The filter-regulator of a portable plasma cutter hangs outside the rear wall, under a sheet-metal hood. This part carries it and braces the hood.

Datum: the wall's outer face, directly in front of the regulator's axis and level with the regulator's top face. Left and right are as seen from behind.

- Regulator: axis 37 mm behind the wall. Its 36 mm top face bears from below. An M28 x 1.5 neck rises 10.5 mm and takes a ring nut 7.5 mm high.
- Wall: two 4.5 mm holes, 11 mm to either side and 9 mm up. Their screws come from inside the case.
- Hood: inner face 54 mm to the right, with a 4.5 mm hole 47 mm behind the wall and 9 mm up.
- Room: a switch begins 24 mm to the left, the roof is 23 mm up, and a gauge in the hood reaches up to 0.8 mm below the datum.
- Load: allow 50 N downward on the axis for knocks and hose tugs.
- Damp, dusty workshops.
- 4,000 a year.

The regulator needs a level shelf that is held by two faces at right angles. One piece of DC01 sheet gives this with two tabs bent up, so nothing reaches down to the gauge. It is cut by laser, which needs no press tool at 4,000 a year, and powder coated against damp.

The wall tab is 46 mm wide. If it carried the 50 N alone, its bend would see 50 x 36 / (46 x 1.5² / 6) = 104 MPa at 1.5 mm thickness. DC01 can yield from about 140 MPa, and 1.0 mm sheet would see 235 MPa. Shelf and ring nut together take 9 of the neck's 10.5 mm.

The neck passes a 28.5 mm hole. Two 5.4 mm holes in the wall tab take pressed-in M4 nuts, so those screws are driven from inside the case alone. Makers of such nuts ask for 6.9 mm from the hole's centre to the edge. A tab 15 mm high would leave 6 mm, 0.9 mm too little, so the edge could bulge and the nuts hold less well. The wall tab is therefore 16 mm high, which gives 7 mm and stays well under the roof. The hood tab has a plain hole and stays at 15 mm, since the hood bends in toward its roof just above. The left edge lies 23 mm from the axis, 1 mm clear of the switch. A 20 mm tab meets the hood, and a 45° edge joins it to the narrower wall side.

The part in build123d (millimetres):

```python
"""Regulator bracket. A shelf for the regulator, screwed to the rear wall and to the side of the hood.

The brief's datum lies at x = 7, y = 0, z = 206; x runs to the right, y into the case and z up.
"""

from math import radians, tan
from build123d import *

SHEET = 1.0
BRACKET_T = 1.5
CASE_W = 124
HALF_W = CASE_W / 2 - SHEET
RELIEF = 3
CLEAR_M4 = 4.5
CLINCH_M4 = 5.4
REG_X, REG_Y, REG_Z = 7, -37, 183
BODY_TOP = 23
PANEL_THREAD = 28
BRACKET_Z, BRACKET_LEFT, BRACKET_REACH, BRACKET_TAB_TOP = REG_Z + BODY_TOP, -16, 57, 221
BRACKET_SIDE_Y, HOOD_SCREW_Z = -47, 215
BRACKET_TAB_RIGHT, BRACKET_SCREW_Z, BRACKET_SCREW_XS = 2 * REG_X - BRACKET_LEFT, HOOD_SCREW_Z, (REG_X - 11, REG_X + 11)
BRACKET_WALL_TOP = BRACKET_SCREW_Z + 7  # the pressed-in nuts need 6.9 to the edge; the hood's tab stays lower, under the hood's bend
X, Y, Z = Vector(1, 0, 0), Vector(0, 1, 0), Vector(0, 0, 1)
CUT = Mode.SUBTRACT
STANDING = (Align.CENTER, Align.CENTER, Align.MIN)


def outline(points, plane=Plane.XY):
    """A closed outline; a corner (u, v, r) is rounded to r."""
    with BuildSketch(plane) as sketch:
        Polygon(*[p[:2] for p in points], align=None)
        for u, v, r in (p for p in points if len(p) == 3):
            fillet(sketch.vertices().sort_by_distance((u, v, 0))[0], r)
    return sketch.sketch


def folded(path, t=SHEET):
    """The section of bent sheet: path is one of its faces, and the metal lies to the left of it."""
    points = [Vector(*p) for p in path]
    normals = [Z.cross((b - a).normalized()) for a, b in zip(points, points[1:])]
    near, far = [path[0]], [tuple(points[0] + normals[0] * t)[:2]]
    for p, before, after in zip(points[1:], normals, normals[1:]):
        q, left = p + (before + after) * (t / (1 + before.dot(after))), before.cross(after).Z > 0
        near.append((p.X, p.Y, 2 * t if left else t))
        far.append((q.X, q.Y, t if left else 2 * t))
    return [*near, path[-1], tuple(points[-1] + normals[-1] * t)[:2], *far[::-1]]


def prism(points, axis, start, end, mode=Mode.ADD, draft=0):
    """Extrudes an outline along "x" (points are y, z), "y" (x, z) or "z" (x, y)."""
    plane, way = {"x": (Plane.YZ.offset(start), X), "y": (Plane.XZ.offset(-start), Y), "z": (Plane.XY.offset(start), Z)}[axis]
    way = way if end > start else -way
    face = outline(points, plane).face()
    extrude(face if face.normal_at().dot(way) > 0 else -face, abs(end - start), taper=draft, mode=mode)


def at(point, way=Z, across=None):
    """The place whose z runs along way, and whose x along across."""
    way = Vector(way).normalized()
    return Plane(origin=Vector(point), x_dir=across or (Y if abs(way.X) > 0.999 else X - way * way.X), z_dir=way).location


def rod(d, start, length, way=Z, mode=Mode.ADD, draft=0):
    """A round boss or pin from start (a point, or a height on the axis) along way."""
    with Locations(at((0, 0, start) if isinstance(start, (int, float)) else start, way)):
        if draft:
            Cone(d / 2, d / 2 - length * tan(radians(draft)), length, align=STANDING, mode=mode)
        else:
            Cylinder(d / 2, length, align=STANDING, mode=mode)


def drill(d, start, depth, way=Z, draft=0):
    rod(d, start, depth, way, CUT, draft)


t, back = BRACKET_T, -2 * BRACKET_T - RELIEF
with BuildPart() as part:
    prism([(BRACKET_LEFT, -BRACKET_REACH, 6), (HALF_W - 4, -BRACKET_REACH), (HALF_W - 4, BRACKET_SIDE_Y + 14), (BRACKET_TAB_RIGHT, back), (BRACKET_LEFT, back)],
          "z", BRACKET_Z, BRACKET_Z + t)
    prism(folded([(HALF_W - 5, BRACKET_Z), (HALF_W, BRACKET_Z), (HALF_W, BRACKET_TAB_TOP)], t), "y", -BRACKET_REACH, 2 * BRACKET_SIDE_Y + BRACKET_REACH)
    prism(folded([(back, BRACKET_Z), (0, BRACKET_Z), (0, BRACKET_WALL_TOP)], t), "x", BRACKET_LEFT, BRACKET_TAB_RIGHT)
    fillet([e for e in part.edges() if e.center().Z > BRACKET_TAB_TOP - t and e.length < 2 * t], 2)  # the top corners of both tabs
    drill(PANEL_THREAD + 0.5, (REG_X, REG_Y, BRACKET_Z), t)
    drill(CLEAR_M4, (HALF_W, BRACKET_SIDE_Y, HOOD_SCREW_Z), t, -X)
    for x in BRACKET_SCREW_XS:
        drill(CLINCH_M4, (x, 0, BRACKET_SCREW_Z), t, -Y)

result = part.part
```
